A drone's cargo container hangs from this rim and slides out aft on two rails. Origin on the centre plane; y aft, z up from the ground. The rails are 14 x 4.76 mm, at x = ±88 with tops at z = 329.5, from y = -64 to 210; their last 18 mm form a pointed head, 20 wide. They hang on 6.5 mm necks at y = -50 and 100, under a belly at z = 336. An M8x1 plunger with a 4 mm pin must latch upwards into the left rail at y = 150, and another must stop the container after 120 mm. Below z = 317 the rim is bonded into a tub, 206 mm wide and 1.6 thick, reaching from y = -148 to 128; ahead of y = -100 it narrows, to 93 mm at the front. A lid of 144 x 196 mm lies on top, centred at y = 4, locked by a turn button behind it. Landing loads it with 706 N, a brisk pull with 730 N. Twenty a year, carried by hand.

Slots, hand-holds, lid seat and plunger mounts all meet in a rim 16 mm high. Printing them as one piece in PA12 keeps them in line and needs no tooling for 20 a year.

Each T-slot is 20.6 mm wide, to pass the rail's head. Its 3.5 mm lips lie on the rail, 3.25 mm on either side of a 7.5 mm gap for the necks. That gap ends where the rear neck should stop the container at home. The slots flare at the front, so they find the rails.

The latch sits in a 5 mm lug behind the rear wall, between cheeks that also keep its nut from turning. The stop has a boss 20 mm long beside the left slot, which supports its plunger on both sides of the nut, because the 730 N pull arrives there.

A 7 mm spigot with a 1.2 mm wall is bonded into the tub. The lid's ledge leaves an opening of 136 x 188 mm. Hooded hand-holds, 90 mm long, stand out 22 mm at both sides and the rear.

CAD program (build123d, mm):

```python
"""Cargo collar."""

import math
from functools import cache
from build123d import *

BOND = 0.15  # glue line
PLAY = 0.3  # round what slides in a printed piece
CLEAR = {2: 2.4, 3: 3.4, 4: 4.5, 5: 5.5}  # clearance holes
NUT_FLATS, NUT_H, NUT_THREAD = 5.5, 4, 2.4  # ISO 10511 M3
BELLY_END = 128
BOX_TOP, COLLAR_Z, BOX_FLOOR, BOX_WALL = 333, 317, 134, 0.8
BOX = [(45, -151, BOX_TOP), (93, -116, BOX_TOP), (103, -100, BOX_TOP), (103, BELLY_END, BOX_TOP), (103, -98, 142), (103, BELLY_END, 142),
       (66, -117, BOX_FLOOR), (90, -104, BOX_FLOOR), (97, -95, BOX_FLOOR), (97, 122, BOX_FLOOR)]
BOX_BAND, BOX_SPIGOT = 1.6, 1.2  # walls of the tub's mouth and of the collar that is bonded into it
LINER_Y = 13
GRIP_L, GRIP_OUT, GRIP_H, GRIP_WALL = 90, 22, 9, 1.2  # a hand-hold on each side, and a pull at the rear
LID_W = 144
LID_L = 196
LID_Y = 4
LID_LEDGE = 4
LID_T = 1
BUTTON_Y = 111
BUTTON_D = 28
BUTTON_WELL = 8
BUTTON_FLOOR = 2.5
CARGO_X = 88
CARGO_POSTS = [-50, 100]
STOP_Y = 70
STOP_BOSS = 20
BAR_W = 14
BAR_T = 4.76
BAR_TOP = 329.5
BAR_HEAD_W = 20
SLOT_MOUTH, SLOT_FLARE = -96, 3  # the slots open out ahead of here
HANGER_NECK = 6.5
LATCH_Y = 150
LATCH_THREAD = 15
LATCH_TRAVEL = 4
LUG_T = 5
LATCH_BORE, LATCH_FLATS, LATCH_NUT_H = 8.2, 13, 4  # the plungers' holes and ISO 8675 nuts
LATCH_GAP = 0.9


def both(points):
    """The points and their mirror images across the centre plane."""
    return [(side * p[0], *p[1:]) for p in points for side in (1, -1)]


def faceted(points, wall=0):
    """The convex body through the points; with a wall, each facet lies that much further in."""
    with BuildPart() as hull:
        ConvexPolyhedron(points)
    body = hull.part.solid()
    if not wall:
        return body
    box = body.bounding_box()
    room = Solid.make_box(*(box.size + Vector(60, 60, 60)), Plane(box.min - Vector(30, 30, 30)))
    for face in body.faces():
        out = face.normal_at()
        room = room.split(Plane(face.center() - out * wall, z_dir=out), keep=Keep.BOTTOM)
    return room


def prism(plane, outline, low, high):
    """An outline on a plane, drawn out from low to high along its normal."""
    wire = Wire.make_polygon([plane.from_local_coords((u, v, low)) for u, v in outline])
    return Solid.extrude(Face(wire), plane.z_dir * (high - low))


def block(x=(-600, 600), y=(-600, 600), z=(-600, 600)):
    return Solid.make_box(x[1] - x[0], y[1] - y[0], z[1] - z[0], Plane((x[0], y[0], z[0])))


def rod(start, way, d, length):
    return Solid.make_cylinder(d / 2, length, Plane(start, z_dir=way))


def slice_of(body, z, low, high):
    """The body's section at z, drawn out upright from low to high."""
    face = max((body & block(z=(z, z + 1))).faces().group_by(Axis.Z)[0], key=lambda f: f.area)
    return Solid.extrude(face.moved(Pos(0, 0, low - z)), (0, 0, high - low))


SIDE = Plane.YZ  # outlines as seen from the side: y, z
FRONT = Plane.XZ  # outlines as seen from the front: x, z


@cache
def box(wall=0):
    return faceted(both(BOX), wall)


LUG_Z = BAR_TOP - BAR_T - LATCH_GAP - LATCH_THREAD  # the latch's seat
STOP_X, STOP_Z = CARGO_X + BAR_W / 2 + PLAY + LATCH_TRAVEL + LATCH_THREAD, BAR_TOP - BAR_T / 2  # the stop's seat
LEDGE_Z, BUTTON_NUT_Z = BOX_TOP - LID_T - 2, BOX_TOP - BUTTON_WELL - BUTTON_FLOOR


def grip(length):
    """A hood for the fingers, open below. The wall is at x = 0."""
    half, low = length / 2, COLLAR_Z
    points = lambda z: [(-5, half, BOX_TOP), (-5, half, z), (GRIP_OUT, half - 8, low + GRIP_H), (GRIP_OUT, half - 8, z), (GRIP_OUT - 6, half - 6, BOX_TOP)]
    hood = [(x, side * y, z) for x, y, z in points(low - 5) for side in (1, -1)]
    return (faceted(hood) - faceted(hood, GRIP_WALL)) & block((-BOX_WALL / 2, 600), z=(low, 600))


slot_low, stop, half = BAR_TOP - BAR_T - 2 * PLAY, CARGO_POSTS[1] + HANGER_NECK / 2, BAR_HEAD_W / 2 + PLAY
# the slot from the side, flared at its mouth
nose = SLOT_MOUTH - 24
floor = [(nose, slot_low - SLOT_FLARE), (SLOT_MOUTH, slot_low), (BELLY_END, slot_low)]
roof = [(BELLY_END, BAR_TOP), (SLOT_MOUTH, BAR_TOP), (nose, BAR_TOP + SLOT_FLARE - 1)]
with BuildPart() as collar:
    add(box() & block(z=(COLLAR_Z, BOX_TOP)))
    add(slice_of(box(BOX_BAND + BOND), COLLAR_Z - 7, COLLAR_Z - 7, COLLAR_Z))
    add([slice_of(box(BOX_BAND + BOND + BOX_SPIGOT), COLLAR_Z - 7, COLLAR_Z - 7, COLLAR_Z + 2), box(BOX_WALL) & block(z=(COLLAR_Z + 2, 600))], mode=Mode.SUBTRACT)
    add([Pos(BOX[3][0], LINER_Y) * grip(GRIP_L), Pos(-BOX[3][0], LINER_Y) * Rot(0, 0, 180) * grip(GRIP_L), Pos(0, BELLY_END) * Rot(0, 0, 90) * grip(GRIP_L)])
    # the lid's ledge, and the turn button's well, with a socket under it for the nut
    with BuildSketch(Plane.XY.offset(BOX_TOP)), Locations((0, LID_Y)):
        RectangleRounded(LID_W + 4, LID_L + 4, 10)
    extrude(amount=LEDGE_Z - BOX_TOP)
    behind = block(y=(LID_Y + LID_L / 2 + PLAY, BELLY_END - BOX_WALL / 2))
    add(rod((0, BUTTON_Y, BOX_TOP), (0, 0, -1), BUTTON_D + 4, BUTTON_WELL + BUTTON_FLOOR) & behind)
    add(block((-4, 4), (BUTTON_Y - 5, BELLY_END - BOX_WALL / 2), (BUTTON_NUT_Z - NUT_THREAD, BUTTON_NUT_Z)))
    with BuildSketch(Plane.XY.offset(BUTTON_NUT_Z)), Locations((0, BUTTON_Y)):
        RegularPolygon(NUT_FLATS / 2 + BOND, 6, major_radius=False, rotation=90)
    extrude(amount=-NUT_H, mode=Mode.SUBTRACT)
    add([rod((0, BUTTON_Y, BOX_TOP), (0, 0, -1), d, depth) for d, depth in ((BUTTON_D + 1, BUTTON_WELL), (CLEAR[3], BUTTON_WELL + BUTTON_FLOOR))], mode=Mode.SUBTRACT)
    with BuildSketch(Plane.XY.offset(BOX_TOP)), Locations((0, LID_Y)):
        RectangleRounded(LID_W + 2 * PLAY, LID_L + 2 * PLAY, 8 + PLAY)
    extrude(amount=-LID_T, mode=Mode.SUBTRACT)
    with BuildSketch(Plane.XY.offset(BOX_TOP)), Locations((0, LID_Y)):
        RectangleRounded(LID_W - 2 * LID_LEDGE, LID_L - 2 * LID_LEDGE, 4)
    extrude(amount=-5, mode=Mode.SUBTRACT)
    add(block((-BUTTON_D / 2 - 2, BUTTON_D / 2 + 2), (LID_Y, LID_Y + LID_L / 2 + PLAY), (LEDGE_Z, BOX_TOP)), mode=Mode.SUBTRACT)
    # two T-slots: their lips lie on the rails, and their necks end as stops at the rear hangers
    for x in (CARGO_X, -CARGO_X):
        add(prism(SIDE, [*[(y, z - 1.2) for y, z in floor], (BELLY_END, BOX_TOP), (-600, BOX_TOP), (-600, floor[0][1] - 1.2)], x - half - 1.5, x + half + 1.5) & box())
        add(block(sorted((x, 2 * x)), z=(BOX_TOP - 2 * BOX_WALL, BOX_TOP)) & box())  # carries the wall
        add(block(sorted((x + math.copysign(half, x), 2 * x)), (-600, SLOT_MOUTH + 4), (COLLAR_Z, BOX_TOP)) & box())  # fills the corner where the slot runs out
        add(prism(SIDE, [(-600, floor[0][1]), *floor, *roof, (-600, roof[-1][1])], x - half, x + half), mode=Mode.SUBTRACT)
        add(block((x - HANGER_NECK / 2 - 0.5, x + HANGER_NECK / 2 + 0.5), (-600, stop), (slot_low, BOX_TOP)), mode=Mode.SUBTRACT)
    # the latch's lug, between two cheeks that continue the slot's walls and hold its nut against turning
    back, tip, flat = BELLY_END + PLAY, LATCH_Y + 9, LATCH_FLATS / 2 + PLAY
    cheek = [(back, LUG_Z), (tip, LUG_Z), (tip, LUG_Z + LUG_T + LATCH_NUT_H), (LATCH_Y + 2, BAR_TOP), (back + 4, BOX_TOP), (BELLY_END - 0.5, BOX_TOP), (BELLY_END - 0.5, COLLAR_Z), (back, COLLAR_Z)]
    add(block((CARGO_X - half - 1.5, CARGO_X + half + 1.5), (back, tip), (LUG_Z, LUG_Z + LUG_T)))
    for s in (1, -1):
        add(prism(SIDE, cheek, *sorted((CARGO_X + s * half, CARGO_X + s * (half + 1.5)))))
        add(block(sorted((CARGO_X + s * flat, CARGO_X + s * half)), (LATCH_Y - 8, tip), (LUG_Z, LUG_Z + LUG_T + LATCH_NUT_H)))
    add(rod((CARGO_X, LATCH_Y, LUG_Z), (0, 0, 1), LATCH_BORE, LUG_T), mode=Mode.SUBTRACT)
    # the stop's boss, which bears its plunger on both sides of a pocket for the nut
    boss = [(CARGO_X + half, BOX_TOP), (CARGO_X + half, slot_low), (CARGO_X + half - 5, slot_low), (CARGO_X + half, COLLAR_Z), (STOP_X, COLLAR_Z), (STOP_X, BOX_TOP)]
    add(prism(FRONT, boss, -STOP_Y - STOP_BOSS / 2, -STOP_Y + STOP_BOSS / 2))
    add(block((STOP_X - LUG_T - LATCH_NUT_H - PLAY, STOP_X - LUG_T), (STOP_Y - flat, STOP_Y + flat), (STOP_Z - flat / math.cos(math.radians(30)), BOX_TOP)), mode=Mode.SUBTRACT)
    add(rod((STOP_X, STOP_Y, STOP_Z), (-1, 0, 0), LATCH_BORE, STOP_X - CARGO_X - half), mode=Mode.SUBTRACT)

result = collar.part
```
